A vacuum robot's main brush is a plastic core with rows of bristles and, between them, two straight grooves for sweeping strips. Design the strip.

All radii are from the brush's axis, which runs 19 mm above the floor. The brush sits in a hinged head, whose weight presses it on the floor; it can follow the floor 2 mm down and 2.6 mm up. The groove is 147.8 mm long and 1.5 mm wide; its bottom lies at radius 9.2 mm and its mouth at 11.5 mm. The housing round the brush has an inside radius of 20 mm.

The brush turns at 1,200 rpm. If something jams it, the drive gives up to 0.15 N m, which is 8 N at the floor. The strip should flick grit off hard floors and give way to cables and sills. It meets water, hair and dust. Each brush takes two, so 200,000 a year plus spares.

The strip has to bend, spring back and wipe the floor along its whole length. EPDM rubber does that and stands water.

It is a plain rectangle, 147.4 mm long and 9.8 mm wide, cut from 1.5 mm sheet. Nothing in it needs a mould, and a die cuts the long edges straight.

The sheet's thickness matches the groove. The strip is glued in over 2.3 mm of depth on both faces. From the mouth it stands out 7.5 mm, which leaves it free to fold back when it meets a cable. Its edge lies at a radius of 18.98 mm. That is 0.02 mm short of the floor with the axis at 19 mm, but the head sinks by as much and presses the edge on the floor. It clears the housing by 1 mm. It is 0.4 mm shorter than the groove, so it drops in without being pushed up at the ends.

CAD program (FreeCAD, mm):

```python
"""Roller blade."""

import FreeCAD as App
import Part
from FreeCAD import Vector

ROLLER_R = 19
CORE_R = 10
ROLLER_X = (-73.6, 78.2)

BLADE_T = 1.5


def make_roller_blade():
    x0, x1 = ROLLER_X[0] + 2.2, ROLLER_X[1] - 2.2
    y0, y1 = CORE_R - 0.8, ROLLER_R - 0.02
    return Part.makeBox(x1 - x0, y1 - y0, BLADE_T, Vector(x0, y0, 0))


result = make_roller_blade()
Part.show(result)
```
